A mower's cutter motor hangs in a wet well and needs a watertight carrier. Datum: motor axis and mounting face, shaft down.

- Motor: 54 mm across, 52 high; 17.8 mm pilot, 2 deep; four M4 holes on a 44 mm circle at 45°.
- Height links: eyes 11 mm wide and 12 across on 5 mm pins, at x = ±36, 40 mm ahead of the axis, 51 and 77 mm up.
- Blade guard: soft 2.5 mm roof, its top 2.5 mm below the face, with a 57 mm hole and four 7.2 mm holes at 37.5 mm radius (45°, 135°, 245°, 295°), for 3.9 × 13 mm thread-forming screws with 12 mm washers.
- Lid: lands 64 mm up; 57 × 2 O-ring; four 2.9 mm screws at 35.5 mm radius, 0° and every 90°.
- Room: 86 mm up, 52 mm to each side.

Worst load: 114 N rearward on the guard, 36 mm below the face. IPX5. 20,000 a year.

The knock on the guard acts 87 mm below the lower pins, which are 26 mm from the upper ones. The lower link then takes 114 × 87 / 26 + 114 = 495 N. Shared by two eyes with two cheeks each, that is about 6 MPa in the pin holes. PA6-GF30 takes it easily and stays stiff.

The cup is a 2.5 mm wall with 1° of draft, 57.2 mm wide at the mouth and 55 mm at the floor. Forks on its front hold the link eyes, and ribs tie them back to the wall. Slides at the sides form the pin holes.

An O-ring groove in the floor runs outside the motor's screws, so water at their heads stays out of the cup.

The guard hangs on four 6.6 mm spigots as long as its roof is thick. The washers bear on the spigots, so the soft plastic is never clamped and its screws stay tight.

The part in CadQuery (millimetres):

```python
"""Motor cup. The origin lies on the motor's axis, 69 below its mounting face; y points to the mower's rear, z up.
CUTTER_Y and HINGE_Y are measured from the mower's rear axle."""

import math
import cadquery as cq

WALL = 2.5  # of the cup's side and floor
DRAFT = 1  # degrees, on walls
RIB_DRAFT = 0.6  # on ribs, bosses and bores
CORNER_R, ROOT_R = WALL / 2, 0.7  # inside corners between walls, and at the roots of ribs and bosses
PILOT = 3.1
BOSS = 8.4
SMALL_PILOT = 2.3
SMALL_BOSS = 6.2
CUTTER_Y = -97
GUARD_SCREW_R, GUARD_SCREW_TURNS = 37.5, (45, 135, 245, 295)
GUARD_SPIGOT = 6.6
CUP_Z = 66.5
CUP_TOP = 133
CUP_BORE = 57.2
CUP_CORNER_R = 0.4  # of its floor; the motor's O-ring leaves room for no more
CUP_RIM = 66
LID_SCREW_R = 35.5
LID_SCREWS = 4
MOTOR_RING, MOTOR_GROOVE = (50, 1.5), (1.95, 1.15)  # O-ring under the motor; width and depth of its groove
CUTTER_PCD = 44
HINGE_Y = -238
LINK_L = 101  # from pin to pin
LINK_Z = (120, 146)  # of the lower and upper pins
REAR_EYE_X = 36
CHEEK = 4
FORK_GAP = 11.8
PIN_D = 5
FIXED_PLAY = 0.1


def around(r, angles):
    return [(r * math.cos(math.radians(a)), r * math.sin(math.radians(a))) for a in angles]


def slope(degrees):
    return math.tan(math.radians(degrees))


def pins(d, z0, z1, spots=((0, 0),), draft=RIB_DRAFT):
    """Round bosses or bores that have their diameter at z0 and narrow toward z1."""
    height = abs(z1 - z0)
    return cq.Workplane().newObject([
        cq.Solid.makeCone(d / 2, d / 2 - height * slope(draft), height, cq.Vector(x, y, z0), cq.Vector(0, 0, z1 - z0))
        for x, y in spots
    ])


def rib(a, b, thick, z0, z1):
    """A wall from a to b in plan, that has its thickness at z0."""
    run, rise = b[0] - a[0], b[1] - a[1]
    return (
        cq.Workplane(origin=((a[0] + b[0]) / 2, (a[1] + b[1]) / 2, z0))
        .transformed(rotate=(0, 0, math.degrees(math.atan2(rise, run))))
        .rect(math.hypot(run, rise), thick)
        .extrude(z1 - z0, taper=RIB_DRAFT)
    )


def pair(body):
    return body.mirror("YZ", union=True)


def upright_inside_corners(body):
    """The steep edges at which two faces meet in an inside corner, at 50 degrees or more."""
    solid = body.solids().val()
    found = []
    for edge in solid.Edges():
        faces = edge.ancestors(solid, "Face").Faces()
        if len(faces) != 2 or abs(edge.tangentAt(0.5).z) <= 0.9:
            continue
        middle = edge.positionAt(0.5)
        a, b = (face.normalAt(middle) for face in faces)
        # just beside an inside corner there is material, beside an outside one there is none
        if a.getAngle(b) >= math.radians(50) and solid.isInside(middle + (a - b) * 0.05):
            found.append(edge)
    return found


GUARD_SPOTS = around(GUARD_SCREW_R, GUARD_SCREW_TURNS)
PIVOT_Y = HINGE_Y + LINK_L
LID_SPOTS = around(LID_SCREW_R, [360 * k / LID_SCREWS for k in range(LID_SCREWS)])

y, back = PIVOT_Y - CUTTER_Y, PIVOT_Y - CUTTER_Y + 11
outer, inner = [REAR_EYE_X + side * (FORK_GAP + CHEEK) / 2 for side in (1, -1)]
low, high, half = LINK_Z[0] - 7, LINK_Z[1] + 7, CHEEK / 2 + 0.1


def fork_outline(z, inset):
    front, web = y - 7 + inset, back - 1.5
    return (
        cq.Workplane(origin=(0, 0, z))
        .moveTo(inner - half + inset, front)
        .lineTo(inner + half - inset, front)
        .lineTo(inner + half - inset, web - CORNER_R)
        .tangentArcPoint((inner + half + CORNER_R, web + inset), relative=False)
        .lineTo(outer - half - CORNER_R, web + inset)
        .tangentArcPoint((outer - half + inset, web - CORNER_R), relative=False)
        .lineTo(outer - half + inset, front)
        .lineTo(outer + half - inset, front)
        .lineTo(outer + half - inset, back + 1.5 - inset)
        .lineTo(inner - half + inset, back + 1.5 - inset)
        .close()
        .val()
    )


def fork(z0, z1):
    """Both cheeks and their web, narrowing from z0 toward z1."""
    wires = [fork_outline(z0, 0), fork_outline(z1, abs(z1 - z0) * slope(RIB_DRAFT))]
    return cq.Workplane(obj=cq.Solid.makeLoft(wires, True))


cup = pins(CUP_BORE + 2 * WALL, CUP_TOP, CUP_Z, draft=DRAFT)
# cored tubes for the guard; its washers bear on their spigots, so that the soft guard is not in the screws' grip
cup = cup.union(pins(BOSS + 1.4, CUP_TOP, CUP_Z, GUARD_SPOTS)).union(pins(GUARD_SPIGOT, CUP_Z, CUP_Z - WALL, GUARD_SPOTS))
guard_rib = rib((CUP_BORE / 2, 0), (GUARD_SCREW_R, 0), 3.4, CUP_TOP, CUP_Z)
for turn in GUARD_SCREW_TURNS:
    cup = cup.union(guard_rib.rotate((0, 0, 0), (0, 0, 1), turn))
cup = (
    cup.union(pair(fork(CUP_TOP, low)))
    .union(pair(rib((inner + 1, back), (inner - 2, -12), 3, CUP_TOP, low)))
    .union(pair(rib((outer, back), (CUP_BORE / 2, -4), 3, CUP_TOP, low)))
)
cup = cup.newObject(upright_inside_corners(cup)).fillet(ROOT_R)
cup = (
    cup.union(pair(fork(CUP_TOP, high)))
    .union(pins(CUP_RIM, CUP_TOP, CUP_TOP - 4))
    .union(pins(SMALL_BOSS + 0.6, CUP_TOP, CUP_TOP - 10, LID_SPOTS))
)

cup = cup.cut(pins(6, CUP_TOP, CUP_Z + 13.5, GUARD_SPOTS)).cut(pins(PILOT, CUP_Z - WALL, CUP_Z + 11.5, GUARD_SPOTS))

floor = CUP_Z + WALL
bore = pins(CUP_BORE, CUP_TOP, floor, draft=DRAFT).faces("<Z").edges().fillet(CUP_CORNER_R)
top = cq.Workplane(origin=(0, 0, CUP_TOP))
cup = cup.cut(bore).cut(top.circle(CUP_BORE / 2 + 2.3).extrude(-1.5))

pin_holes = (
    cq.Workplane("YZ", origin=(inner - CHEEK, 0, 0))
    .pushPoints([(y, z) for z in LINK_Z])
    .circle((PIN_D + FIXED_PLAY) / 2)
    .extrude(outer - inner + 2 * CHEEK)
)
cup = cup.cut(pair(pin_holes))

lid_pilots = cq.Workplane(origin=(0, 0, CUP_TOP)).pushPoints(LID_SPOTS).circle(SMALL_PILOT / 2).extrude(-8.5)
cup = cup.cut(lid_pilots)

r, (wide, deep) = MOTOR_RING[0] / 2, MOTOR_GROOVE
groove = cq.Workplane(origin=(0, 0, floor)).circle(r + wide).circle(r).extrude(-deep)
shaft_hole = cq.Workplane(origin=(0, 0, floor)).circle(9).extrude(-WALL)
screw_holes = cq.Workplane(origin=(0, 0, floor)).polarArray(CUTTER_PCD / 2, 45, 360, 4).circle(2.15).extrude(-WALL)
cup = cup.cut(groove).cut(shaft_hole).cut(screw_holes)

result = cup
```
